- Joins a robot's forearm to the reducer that rolls it about its own length.
- Datum: the reducer's output face, on the roll axis; y sideways, z up.
- The output is Ø97, with nine M6 threads on Ø72: three groups of three, 22° apart, one group centred on +y. A 6 mm clocking hole lies at radius 40, 60° from +y towards +z.
- The forearm's flat face lies 94 ahead. With its covers it is 162 wide and 128 high. Its four M8 screws arrive at y ±40, z ±32, leaning 10° outward; two 6 mm pins at z ±46.
- A cable sleeve, Ø32 with a Ø54 flange, is put in from the front and fixed at the reducer end by three M3 screws on Ø44, one of them straight above the axis, with an O-ring under the flange.
- At zero, an 8 mm gauge pin parallel to the axis must enter at y 82.5.
- Tilting moment: 673 N m in work, 1,110 in an emergency stop. Roll torque: 245 N m peak.
- Weight loads the shoulder. Foundry dust.
- 400 a year.

The neck changes from a round reducer to a wide, flat forearm within 94 mm, and must be light and hollow. That makes it a cored sand casting in A356, parted on the level middle plane, with 2° of draft.

It starts at Ø146 and ends about 158 × 128. With 7 mm walls the round part has a section modulus of π × 69.5² × 7 = 106,000 mm³, so an emergency stop gives about 10 MPa.

The rear floor is 13 mm thick under the screws and has a Ø97 recess, 2 deep, that centres it on the reducer. Nine M6 screws hold by friction: 9 × 9.4 kN × 0.15 × 36 mm = 457 N m, against 245.

Their heads lie deep inside, so nine Ø11 holes in the front flange let screws and driver through. A Ø56 mouth passes the sleeve's flange. The front flange is 19 mm thick for the M8 threads, and a side lug takes the gauge pin.

CAD program (CadQuery, mm):

```python
"""Neck. x runs ahead along the roll axis, J4; the reducer's output face lies at x = 159, not at 0."""

import math
import cadquery as cq


def polar(r, angle):
    return r * math.cos(math.radians(angle)), r * math.sin(math.radians(angle))


def ring(pcd, n, start=0):
    return tuple(polar(pcd / 2, start + 360 * k / n) for k in range(n))


def three_groups(pcd, n, step, start=0):
    """The bolts of a cycloidal reducer's carrier stand in three groups, between its cranks."""
    return tuple(polar(pcd / 2, start + 120 * g + step * (k - (n - 1) / 2)) for g in range(3) for k in range(n))


def turned(outline):
    """A body of revolution about z from (radius, z) points."""
    return cq.Workplane("XZ").polyline(outline).close().revolve(360, (0, 0, 0), (0, 1, 0)).val()


def pad(w, h, r, x=0, y=0):
    """A rectangular outline in XY with round corners."""
    outline = cq.Sketch().rect(w, h).vertices().fillet(r)
    return cq.Workplane("XY", origin=(x, y, 0)).placeSketch(outline)


def evenly_spaced(fine, n):
    """Points that part a fine polyline into n equal lengths, and its whole length."""
    run = [0]
    for a, b in zip(fine, fine[1:]):
        run.append(run[-1] + (b - a).Length)
    points, i = [fine[0]], 0
    for k in range(1, n):
        s = run[-1] * k / n
        while run[i + 1] <= s:
            i += 1
        points.append(fine[i] + (fine[i + 1] - fine[i]) * ((s - run[i]) / (run[i + 1] - run[i])))
    return [*points, fine[-1]], run[-1]


def section(x, y0, y1, z0, z1, n, slope):
    """The outline across X at x: y0 to y1 wide at z = 0, z0 to z1 high. n: 2 an ellipse, 6 nearly square. Both halves lean in from z = 0 by slope, the draft."""
    y, half, edges = (y0 + y1) / 2, (y1 - y0) / 2, []
    turns = [k * math.pi / 400 for k in range(401)]
    rise = [abs(math.sin(t)) ** (2 / n) if 0 < k < 400 else 0 for k, t in enumerate(turns)]
    across = [math.copysign(abs(math.cos(t)) ** (2 / n), math.cos(t)) for t in turns]
    for high in (z1, z0):
        lean = min(slope * abs(high), 0.6 * half)
        fine = [cq.Vector(x, y + (half - lean * r) * c, high * r) for c, r in zip(across, rise)]
        points, length = evenly_spaced(fine, 16)
        ways = [cq.Vector(0, -lean, way * high).normalized() * (length / 16) for way in (1, -1)]
        edges.append(cq.Edge.makeSpline(points, tangents=ways, parameters=list(range(17)), scale=False))
    return cq.Wire.assembleEdges(edges)


def even(rows):
    """Rows at even steps, on curves that pass through the given ones and never overshoot them."""
    steps = [math.hypot(b[0] - a[0], max(abs(v - u) for u, v in zip(a[1:5], b[1:5]))) for a, b in zip(rows, rows[1:])]
    rates = [[(v - u) / h for u, v in zip(a, b)] for a, b, h in zip(rows, rows[1:], steps)]
    slopes = [rates[0], *([2 * p * q / (p + q) if p * q > 0 else 0 for p, q in zip(a, b)] for a, b in zip(rates, rates[1:])), rates[-1]]
    out, count = [], min(max(round(sum(steps) / 15), 12), 40)
    for i in range(count):
        s, k = i * sum(steps) / (count - 1), 0
        while k < len(steps) - 1 and s > steps[k]:
            s, k = s - steps[k], k + 1
        t, h = s / steps[k], steps[k]
        out.append([(1 + 2 * t) * (1 - t) ** 2 * a + t * (1 - t) ** 2 * h * p + t * t * (3 - 2 * t) * b + t * t * (t - 1) * h * q
                    for a, b, p, q in zip(rows[k], rows[k + 1], slopes[k], slopes[k + 1])])
    return out


def body(rows, wall=0.0, draft=2.0):
    """A smooth solid along X through rows (x, y0, y1, z0, z1, n), parted at z = 0. With wall: the room inside."""
    if wall:
        slope = lambda k, i: (rows[min(k + 1, len(rows) - 1)][i] - rows[max(k - 1, 0)][i]) / (rows[min(k + 1, len(rows) - 1)][0] - rows[max(k - 1, 0)][0])
        walled = [(r[0], *(r[i] + wall * math.hypot(1, slope(k, i)) * (1 if i % 2 else -1) for i in range(1, 5)), r[5]) for k, r in enumerate(rows)]
        rows = walled
    rows = even(rows)
    near = [(rows[max(k - 1, 0)], rows[min(k + 1, len(rows) - 1)]) for k in range(len(rows))]
    steep = [min(math.hypot(1, max(abs(b[1] - a[1]), abs(b[2] - a[2])) / (b[0] - a[0])), 4) for a, b in near]
    loft = cq.Solid.makeLoft([section(*r, math.tan(math.radians(draft)) * s) for r, s in zip(rows, steep)])
    return cq.Workplane(obj=loft)


class Bolts:
    def __init__(self, spots, m, length, grip):
        self.spots, self.m, self.length, self.grip = spots, m, length, grip


class Dowel:
    def __init__(self, spot, d, length, sunk):
        self.spot, self.d, self.length, self.sunk = spot, d, length, sunk


METRIC = {3: {"pitch": 0.5, "clear": 3.4}, 6: {"pitch": 1, "clear": 6.6}}
LEAD = 0.5  # lead-in chamfer
GROOVE_W = 2.7
GROOVE_H = 1.6
ZERO_PIN = 8


def thread_depth(b):
    return math.ceil(b.length - b.grip + 1.5 * METRIC[b.m]["pitch"] + 0.2)


def drill_depth(b):
    return math.ceil(thread_depth(b) + 2 * METRIC[b.m]["pitch"])


def tap_drill(m):
    return round(m - METRIC[m]["pitch"] + 0.01, 1)


def placed(face, spots, tool):
    """The tool at each spot of a face."""
    return cq.Workplane(face).pushPoints(spots).eachpoint(lambda loc: tool.moved(loc), True)


def tapped(face, b):
    """Blind threads under the parting face."""
    r, core, deep = b.m / 2, tap_drill(b.m) / 2, drill_depth(b)
    return placed(face, b.spots, turned([(0, 0), (r, 0), (r, -thread_depth(b)), (core, -thread_depth(b)), (core, -deep), (0, -deep - 0.36 * core)]))


def drilled(face, spots, d, depth):
    """Blind holes with the drill's point."""
    return placed(face, spots, turned([(0, 0), (d / 2, 0), (d / 2, -depth), (0, -depth - 0.18 * d)]))


def dowel_depth(dowel):
    return dowel.length - dowel.sunk + 2


def mirrored(dowel):
    """The dowel as the other face of the joint sees it."""
    return Dowel((dowel.spot[0], -dowel.spot[1]), dowel.d, dowel.length, dowel.sunk)


J4_OUTPUT = 97
J4_OUT_BOLTS = Bolts(three_groups(72, 3, 22), 6, 25, 13)
J4_DOWEL = Dowel(polar(40, 60), 6, 16, 9)
ZERO_BOSS = 22
J4_OUT_X = 159
SLEEVE_D = 32
J4_ZERO = (82.5, 0)
NECK_X, FORK_X = 157, 253
NECK_ROWS = [(150, -73, 73, -73, 73, 2), (172, -73, 73, -73, 73, 2), (198, -73, 73, -71, 71, 2.1), (234, -77, 77, -66, 66, 3.1), (260, -80, 80, -63, 63, 4.2)]
NECK_WALL = 7
FLOOR_X = J4_OUT_X + J4_OUT_BOLTS.grip
NECK_BACK = cq.Plane((NECK_X, 0, 0), (0, 1, 0), (-1, 0, 0))
NECK_FRONT = cq.Plane((FORK_X, 0, 0), (0, 1, 0), (1, 0, 0))
NECK_FLOOR = cq.Plane((FLOOR_X, 0, 0), (0, 1, 0), (1, 0, 0))
J4_FACE = cq.Plane((J4_OUT_X, 0, 0), (0, 1, 0), (-1, 0, 0))
NECK_MOUTH, ACCESS_D = 56, 11  # the driver reaches J4's screws through the front flange
NECK_PAD = (40, 22, 6, 214, -52)
SLEEVE_BOLTS = Bolts(ring(44, 3, 90), 3, 10, 4)
SLEEVE_GLAND = (SLEEVE_D + 2 * GROOVE_W, GROOVE_H)  # for the O-ring under the sleeve's flange
NECK_LUG = (22, 30, 5, NECK_X + 4, J4_ZERO[0] - 4)  # takes J4's zero pin
FORK_BOLTS, FORK_BOLTS_Y, FORK_BOLTS_LEAN = Bolts([(32, 0), (-32, 0)], 8, 30, 17), 40, 10  # a pair on each side leans out, so that a straight driver reaches it by the forearm's side window
FORK_JOINTS = [cq.Plane((FORK_X, side * FORK_BOLTS_Y, 0), (0, 0, 1), (*polar(1, side * FORK_BOLTS_LEAN), 0)) for side in (1, -1)]
FORK_DOWELS, FORK_DOWEL, FORK_DOWEL_DEPTH = [(0, 46), (0, -46)], (6, 20), 12

deep = FORK_X - FLOOR_X

# the casting, milled at both ends
neck = (
    body(NECK_ROWS)
    .union(pad(*NECK_PAD).extrude(-64, taper=3))
    .union(pad(*NECK_LUG).extrude(ZERO_BOSS / 2, both=True, taper=1.5))
    .cut(body([(FLOOR_X + 2, *NECK_ROWS[1][1:]), *NECK_ROWS[2:4]], NECK_WALL))
    .intersect(cq.Workplane("XY", origin=(NECK_X, 0, 0)).box(FORK_X - NECK_X, 400, 400, centered=(False, True, True)))
)

# the reducer's seat, the sleeve's bore and gland, and the mouth
bore = (
    cq.Workplane("XY")
    .polyline([
        (NECK_X, 0),
        (NECK_X, J4_OUTPUT / 2 + LEAD),
        (NECK_X + LEAD, J4_OUTPUT / 2),
        (J4_OUT_X, J4_OUTPUT / 2),
        (J4_OUT_X, SLEEVE_D / 2 + LEAD),
        (J4_OUT_X + LEAD, SLEEVE_D / 2),
        (FLOOR_X - SLEEVE_GLAND[1], SLEEVE_D / 2),
        (FLOOR_X - SLEEVE_GLAND[1], SLEEVE_GLAND[0] / 2),
        (FLOOR_X, SLEEVE_GLAND[0] / 2),
        (FLOOR_X, NECK_MOUTH / 2),
        (FORK_X - LEAD, NECK_MOUTH / 2),
        (FORK_X, NECK_MOUTH / 2 + LEAD),
        (FORK_X, 0),
    ])
    .close()
    .revolve(360, (0, 0, 0), (1, 0, 0))
)
neck = neck.cut(bore)

# J4's screws and zero pin
neck = (
    neck.copyWorkplane(cq.Workplane(NECK_FRONT))
    .pushPoints(J4_OUT_BOLTS.spots)
    .cboreHole(METRIC[J4_OUT_BOLTS.m]["clear"], ACCESS_D, deep)
    .copyWorkplane(cq.Workplane(NECK_BACK))
    .pushPoints([J4_ZERO])
    .hole(ZERO_PIN, NECK_LUG[0])
)

neck = neck.cut(tapped(NECK_FLOOR, SLEEVE_BOLTS))
neck = neck.cut(drilled(J4_FACE, [mirrored(J4_DOWEL).spot], J4_DOWEL.d, dowel_depth(J4_DOWEL)))

# the fork's threads and dowels
for joint in FORK_JOINTS:
    neck = neck.cut(cq.Workplane(joint).workplane(offset=2).pushPoints(FORK_BOLTS.spots).circle(FORK_BOLTS.m / 2).extrude(-26))
neck = neck.cut(drilled(NECK_FRONT, FORK_DOWELS, FORK_DOWEL[0], FORK_DOWEL_DEPTH))

result = neck
```
